- Closes the blood chamber of an IV needle: air leaves, blood stays. Datum: the plug's front tip; distances run rearward.
- Chamber: female Luer, mouth 4.3 with 6% taper, at 6.3 mm; outside 5.7.
- Filter: bought polypropylene membrane disc, 3.7 x 0.15, to be sealed all round its edge.
- A closing cap is parked at the rear until needed. It has a male Luer cone, tip 3.94, 7.8 long. Its collar starts 2.2 behind the cone's tip, with a 7.0 clear opening. Air must still get out past it.
- Fingers pull the plug off when a syringe is to be fitted.
- Volume: 20 million a year.

Two Luer tapers back to back, with the filter between them, make the core of the plug. Medical polypropylene welds to the membrane's edge and is cheap.

The front is a male cone, 3.94 at its tip and 7.6 long, with a bore of about 2.4. At 8.2 mm the bore steps out to a flat seat. The 3.7 disc overlaps the hole by 0.65 all round, enough for a weld.

Behind the seat, a female socket takes the cap's cone 6.2 deep and stops it 0.8 short of the membrane. Two grooves, 0.5 wide, run along the socket and let air past the cone. The socket's outside is 5.7, so it fits inside the cap's collar.

A skirt 8.4 across, with eight ribs, gives the fingers a grip. It ends at 10.6, before the collar begins. All of it draws along the axis from two sides.

The model, in CadQuery:

```python
"""Vent plug. A male Luer in a ribbed skirt; behind the filter's seat, a socket parks the closing cap."""

import cadquery as cq

TAPER, MOUTH, TIP, LUER_L = 0.06, 4.3, 3.94, 7.6
CHAMBER_D = 5.7
PLUG_D, PLUG_BORE, PLUG_SKIRT, PLUG_RIBS, RIB_W, RIB_H = 8.4, 7.2, (3.7, 10.6), 8, 0.8, 0.4
VENT_D = 2.4
VENT_GROOVE = 0.5
FILTER_T = 0.15
FILTER_X = LUER_L + 0.6
PARK_X, PARK_WEDGE = FILTER_X + FILTER_T + 0.8, 6.2  # the cap sits lighter than the plug and clear of the filter


def socket(depth):
    """Radius of a female Luer at this depth."""
    return (MOUTH - TAPER * depth) / 2


def cone(length):
    """Radius of a male Luer this far from its tip."""
    return (TIP + TAPER * length) / 2


def corner(point):
    """Selector for the corner of a sketch that lies nearest to this point."""
    return cq.selectors.NearestToPointSelector((*point, 0))


(front, rear), end = PLUG_SKIRT, PARK_X + PARK_WEDGE
groove, floor = ((LUER_L + 1, CHAMBER_D / 2 + 0.06), (LUER_L + 1, PLUG_BORE / 2 - 0.05)), (LUER_L, PLUG_BORE / 2 - 0.05)
points = [
    (0, VENT_D / 2 + 0.1), (FILTER_X, VENT_D / 2), (FILTER_X, socket(end - FILTER_X)), (end, socket(0)),
    (end, CHAMBER_D / 2), *groove, (rear, PLUG_BORE / 2),
    (rear, PLUG_D / 2), (front, PLUG_D / 2 + 0.07), (front, PLUG_BORE / 2), floor,
    (LUER_L, cone(LUER_L)), (0, cone(0)),
]
section = (
    cq.Sketch()
    .polygon([*points, points[0]])
    .vertices(corner(groove[0]) + corner(groove[1]) + corner(floor))
    .fillet(0.25)
    .reset()
)
plug = cq.Workplane("XY").placeSketch(section).revolve(360, (0, 0, 0), (1, 0, 0))

rib_section = (
    cq.Sketch()
    .parray(PLUG_D / 2, 0, 360, PLUG_RIBS)
    .rect(2 * RIB_H, RIB_W)
    .reset()
    .vertices()
    .fillet(0.3)
    .reset()
)
ribs = cq.Workplane("YZ", origin=(front, 0, 0)).placeSketch(rib_section).extrude(rear - front, taper=0.6)
plug = plug.union(ribs)

# Two grooves let the air out past the parked cone
vent = (
    cq.Workplane(cq.Plane(origin=(end, 0, 0), xDir=(0, 1, 0), normal=(-1, 0, 0)))
    .rect(VENT_GROOVE, MOUTH + VENT_GROOVE)
    .extrude(end - FILTER_X, taper=0.6)
)
plug = plug.cut(vent)

result = plug
```
